- Yearly need: 1,000.
- Hangs a spraying boom below a plate on a drone, one hanger on each side.
- Datum: the boom's axis. The boom is a carbon pipe 12 mm in diameter and must not be drilled.
- The plate's underside is 70.5 mm above the axis. M4 × 12 screws come down through its 1.5 mm thickness, 16 mm to each side of the axis.
- A separate clamp half closes round the pipe from below. Its M4 × 20 screws stand 11.5 mm to each side and enter the hanger by up to 10.75 mm.
- The clamp half is 34 mm wide and 12 mm long along the pipe. It must squeeze the pipe before it meets the hanger.
- Load: 0.3 kg of boom a side, 12 N in a 4 g landing, plus handling knocks.
- Wet with farm chemicals.

Screws enter from both ends, so the hanger is a thin upright frame with threads in its end faces. I mill it from 6061-T6 and black anodise it.

It is 8 mm thick, which leaves 2 mm of metal on each side of an M4 thread. The top is 44 mm wide for screws 32 mm apart; the foot tapers to 34 mm to match the clamp.

A half-round seat of 6 mm radius takes the pipe. The foot stops 0.25 mm above the axis, so the screws grip the pipe before the faces can meet.

All four holes are tapped 13 mm deep and drilled 16 mm, enough for the 10.5 and 10.75 mm that the screws reach. That fixes the window in the middle: 26 mm wide and 30.5 mm high, it starts 20 mm from the top and from the boom's axis, about 3 mm beyond the lower drill points. The two legs beside it are about 9 mm wide, ample for 12 N.

CAD program (CadQuery, mm):

```python
"""Boom hanger."""

import cadquery as cq

CLAMP_GAP = 0.5
TANK_FLOOR = 251
LUG_H = 9
INSERT_HEAD = (12, 1)
BRACKET_T = 4
BOOM_Z = 165
PIPE_D = 12
PIPE_CLAMP_W = 34
PIPE_CLAMP_BOLT = 11.5
HANGER_W = 44
HANGER_T = 8
HANGER_BOLT = 16
PLATE_T = 1.5
PUMP_PLATE_Z = TANK_FLOOR - LUG_H - INSERT_HEAD[1] - BRACKET_T - PLATE_T

HANGER_H = PUMP_PLATE_Z - BOOM_Z
HANGER_TAP, HANGER_DRILL = 13, 16


def hanger_body():
    """About the boom's axis."""
    low = CLAMP_GAP / 2
    window = (
        cq.Workplane("XY")
        .box(26, HANGER_H - 40, 2 * HANGER_T)
        .edges("|Z")
        .fillet(6)
        .translate((0, HANGER_H / 2, 0))
    )
    return (
        cq.Workplane("XY")
        .polyline([
            (PIPE_CLAMP_W / 2, low),
            (HANGER_W / 2, HANGER_H / 3),
            (HANGER_W / 2, HANGER_H),
            (-HANGER_W / 2, HANGER_H),
            (-HANGER_W / 2, HANGER_H / 3),
            (-PIPE_CLAMP_W / 2, low),
        ])
        .close()
        .extrude(HANGER_T / 2, both=True)
        .cut(cq.Workplane("XY").circle(PIPE_D / 2).extrude(HANGER_T, both=True))
        .cut(window)
    )


# M4
tapped_hole = (
    cq.Workplane("XY")
    .polyline([
        (0, 0),
        (2, 0),
        (2, HANGER_TAP),
        (1.65, HANGER_TAP),
        (1.65, HANGER_DRILL),
        (0, HANGER_DRILL + 1),
    ])
    .close()
    .revolve(360, (0, 0, 0), (0, 1, 0))
)

hanger = hanger_body()
for y, x, hole in (
    (CLAMP_GAP / 2, PIPE_CLAMP_BOLT, tapped_hole),
    (HANGER_H, HANGER_BOLT, tapped_hole.mirror("XZ")),
):
    for s in (1, -1):
        hanger = hanger.cut(hole.translate((s * x, y, 0)))

result = hanger
```
